The low round base of an indoor robot needs the left rear section of its cover, 20 a year, within a machine room of 200 x 200 x 330 mm. Measured from the floor under the robot's centre (x forward, y left, z up), the skin runs through radius 177.5 at z 37, 180 at 49, 166 at 86, 141 at 104.5 and 120 at 107, with a shallow dish whose floor lies at z 105.5 on the axis and falls 3.5 degrees forward. It stands on a plate at z 84, with M4 screws from below at (-62, 126) and (-122, 71); it meets the front section at x 19, its right-hand twin at y 0 and a removable hatch at x -84, y 64; a bumper's end lies inside it to x 5, below z 97, and slides 6 mm further back; and it holds part of a felt ring, 148 x 156 x 5, under a turning body with its underside at z 109, whose hub, 134 mm across, rises through the cover on the axis.

This is a double-curved shell with bosses, a groove and a ledge, wanted 20 times a year. A mould would not pay, so it is printed in PA12 powder, then filled and painted.

- The seam at x 19 sets its length: 168 mm back to the skin beside the hatch plus 21.5 forward to the peg tips is about 190, inside the 200 limit.
- Walls are 3 mm, but 2.5 under the dish, 2 beside the felt's groove and 1.5 under the felt. Two 10 mm bosses reach down to the plate, with 5 mm holes for melted-in M4 inserts.
- Two thickened pads at the front seam carry 3 mm pegs, 2.5 long, at y 92 and 137. They align the skin while the adhesive sets.
- Where the bumper slides in, the wall thins to a 1.5 mm lip outside it.
- A 2 mm ledge reaches 4 mm behind the hatch's side seam to close the view. It stays 0.6 clear, so the hatch rests on the plate and not on the ledge.
- The felt sits in a groove with its floor at z 103.7.

The model, in CadQuery:

```python
"""Left base rear."""

import math
import cadquery as cq

WALL = 3
GAP = 0.2  # a side: round trim, and between printed pieces that slip together
PEG_D = 3
PEG_L = 2.5
LAND = 0.9  # least thickness of an edge where a sloping wall runs out
FLANGE_T = 3
BASE_ROWS = [(177.5, 37), (180, 49), (177, 66), (166, 86), (155, 97.5), (141, 104.5), (120, 107)]
DISH_X, DISH_R, DISH_Z, DISH_TILT = 20, 126, 105.5, 3.5  # the dish lies forward and deepens to the front
DISH_DEPTH, DISH_BLEND = 5, 5  # its sloping wall is blended into floor and rim
ISLAND_R, ISLAND_Z, BASE_HOLE_R, FELT_Z, FELT_FLOOR = 84, 106, 68, 103.7, 1.5  # seat of the felt ring, and the floor of its groove
COVER_R, COVER_LIP = 145, 1.5  # the bumper's room is cut outside this radius, and the cover laps its ends this thick
BUMPER_X, BUMPER_Z, BUMPER_CORNER, BUMPER_SEAM = 8, 96.6, 9, 1.2
BUMPER_TRAVEL, BUMPER_LAP = 6, 3
COVER_SEAM_X, COVER_PEG_Y, COVER_PEG_Z = 19, (92, 137), 98.5
BASE_HATCH_X, BASE_HATCH_Y = -84, 64  # front edge and half width of the removable hatch
LEDGE_W, LEDGE_T, LEDGE_Z, LEDGE_GAP = 4, 2, 52, 0.6  # it stands on the chassis; a ledge backs each side seam, clear of it
COVER_BOSSES = [(-62, 126), (-122, 71), (-134, 44)]
INSERT_D = {2: 3, 3: 4, 4: 5}
CHASSIS_Z = 79
CHASSIS_T = 5
CHASSIS_TOP = CHASSIS_Z + CHASSIS_T
FELT = (148, 156, 5)  # a dust baffle: the turning body clears it by 0.3
FAR = 600  # beyond every shell


def block(x, y, z):
    """A box between three pairs of limits."""
    return cq.Workplane("XY").box(x[1] - x[0], y[1] - y[0], z[1] - z[0], centered=False).translate((x[0], y[0], z[0]))


def skin_rows(depth=0):
    """(radius, height) along a skin, that far under it."""
    curve = cq.Edge.makeSpline(
        [cq.Vector(r, z, 0) for r, z in BASE_ROWS],
        tangents=[cq.Vector(0.4, 1, 0).normalized(), cq.Vector(-1, 0, 0)],
        scale=False,
    )
    count = round(curve.Length() / 6)
    steps = [(curve.positionAt(k / count), curve.tangentAt(k / count)) for k in range(count + 1)]
    return [(at.x - depth * way.y, at.y + depth * way.x) for at, way in steps]


def skin_radius(z):
    rows = skin_rows()
    return next(a + (b - a) * (z - low) / (high - low) for (a, low), (b, high) in zip(rows, rows[1:]) if high >= z)


def skin(depth=0):
    """The solid base, that far under its skin. Those under the skin run out through the open end."""
    rows = skin_rows(depth)
    first, last, past = rows[0], rows[-1], 2 + abs(depth)
    if depth:
        closing = [(0, last[1]), (0, first[1] - past), (first[0], first[1] - past)]
    else:
        closing = [(0, last[1]), (0, first[1])]
    return (
        cq.Workplane("XZ")
        .spline(rows)
        .polyline(closing, includeCurrent=True)
        .close()
        .revolve(360, (0, 0, 0), (0, 1, 0))
        .rotate((0, 0, 0), (0, 0, 1), 178)
    )


def ring(bore, outside, height, z=0):
    return cq.Workplane("XY", origin=(0, 0, z)).circle(outside / 2).circle(bore / 2).extrude(height)


def dish(grow=0):
    rim = DISH_R + grow * math.tan(math.radians(22.5))
    trim = DISH_BLEND * math.tan(math.radians(22.5))
    slope = trim * math.sqrt(0.5)
    return (
        cq.Workplane("XZ")
        .moveTo(0, 0)
        .lineTo(rim - DISH_DEPTH - trim, 0)
        .tangentArcPoint((rim - DISH_DEPTH + slope, slope), relative=False)
        .lineTo(rim - slope, DISH_DEPTH - slope)
        .tangentArcPoint((rim + trim, DISH_DEPTH), relative=False)
        .lineTo(COVER_R, DISH_DEPTH)
        .lineTo(COVER_R, 30)
        .lineTo(0, 30)
        .close()
        .revolve(360, (0, 0, 0), (0, 1, 0))
        .rotate((0, 0, 0), (0, 0, 1), 180)
        .translate((DISH_X, 0, 0))
        .rotate((0, 0, 0), (0, 1, 0), DISH_TILT)
        .translate((0, 0, DISH_Z - grow))
    )


def bumper_opening():
    top = BUMPER_Z + BUMPER_SEAM
    return block((BUMPER_X, BUMPER_X + FAR), (-FAR, FAR), (top - FAR, top)).edges("|Y").fillet(BUMPER_CORNER)


def base_cover():
    # bosses that stand on the chassis, and the flanges of the seam
    bosses = cq.Workplane("XY", origin=(0, 0, CHASSIS_TOP)).pushPoints(COVER_BOSSES)
    posts = bosses.circle(5).extrude(30)
    inserts = (
        cq.Workplane("XY", origin=(0, 0, CHASSIS_TOP))
        .pushPoints(COVER_BOSSES)
        .circle(INSERT_D[4] / 2)
        .extrude(9)
    )
    flanges = (
        cq.Workplane("XY", origin=(0, 0, COVER_PEG_Z - 4))
        .pushPoints([(COVER_SEAM_X, y) for y in COVER_PEG_Y])
        .rect(2 * FLANGE_T, 12)
        .extrude(15)
    )
    posts = posts.cut(inserts).union(flanges)

    cover = skin().cut(skin(WALL).cut(dish(WALL - 0.5)))
    cover = cover.union(posts.intersect(skin(1))).cut(dish())
    island = cq.Workplane("XY").circle(ISLAND_R).extrude(ISLAND_Z)
    cover = cover.union(island.intersect(dish(1)))
    cover = cover.cut(cq.Workplane("XY", origin=(0, 0, ISLAND_Z)).circle(ISLAND_R - 1).extrude(10))

    # groove of the felt ring
    cover = cover.union(ring(FELT[0] - 5, FELT[1] + 5, 3, FELT_Z - FELT_FLOOR))
    cover = cover.cut(ring(FELT[0] - 2 * GAP, FELT[1] + 2 * GAP, FELT[2], FELT_Z))
    cover = cover.cut(cq.Workplane("XY").circle(BASE_HOLE_R).extrude(FAR / 2, both=True))

    core = cq.Workplane("XY").circle(COVER_R).extrude(FAR)
    cover = cover.cut(bumper_opening().cut(core))
    brim = round(skin_radius(BUMPER_Z + BUMPER_SEAM + LAND), 1)
    raised = bumper_opening().translate((0, 0, LAND + GAP))
    cover = cover.cut(raised.intersect(ring(2 * brim, FAR, FAR)))  # a blunt edge over the bumper
    way = block(
        (BUMPER_X - BUMPER_LAP - BUMPER_TRAVEL - 1, BUMPER_X + BUMPER_CORNER),
        (-FAR, FAR),
        (0, BUMPER_Z + BUMPER_SEAM / 2),
    )
    return cover.cut(way.intersect(skin(COVER_LIP)).cut(core))  # the bumper's ends slide in here


def base_hatch_zone(grow=0):
    return block((-FAR, BASE_HATCH_X + grow), (-BASE_HATCH_Y - grow, BASE_HATCH_Y + grow), (0, FAR))


def make_left_base_rear():
    rear = base_cover().intersect(block((-FAR, COVER_SEAM_X), (0, FAR), (0, FAR))).cut(base_hatch_zone(GAP))
    pegs = (
        cq.Workplane("YZ", origin=(COVER_SEAM_X, 0, 0))
        .pushPoints([(y, COVER_PEG_Z) for y in COVER_PEG_Y])
        .circle(PEG_D / 2)
        .extrude(PEG_L)
    )
    # the hatch's ledge
    edge = block((-FAR, BASE_HATCH_X), (BASE_HATCH_Y - LEDGE_W, BASE_HATCH_Y + LEDGE_W), (LEDGE_Z, FAR))
    ledge = (
        skin(WALL - 0.5)
        .cut(skin(WALL + LEDGE_GAP + LEDGE_T))
        .intersect(edge)
        .cut(base_hatch_zone(GAP).cut(skin(WALL + LEDGE_GAP)))
    )
    return rear.union(pegs).union(ledge)


result = make_left_base_rear()
```
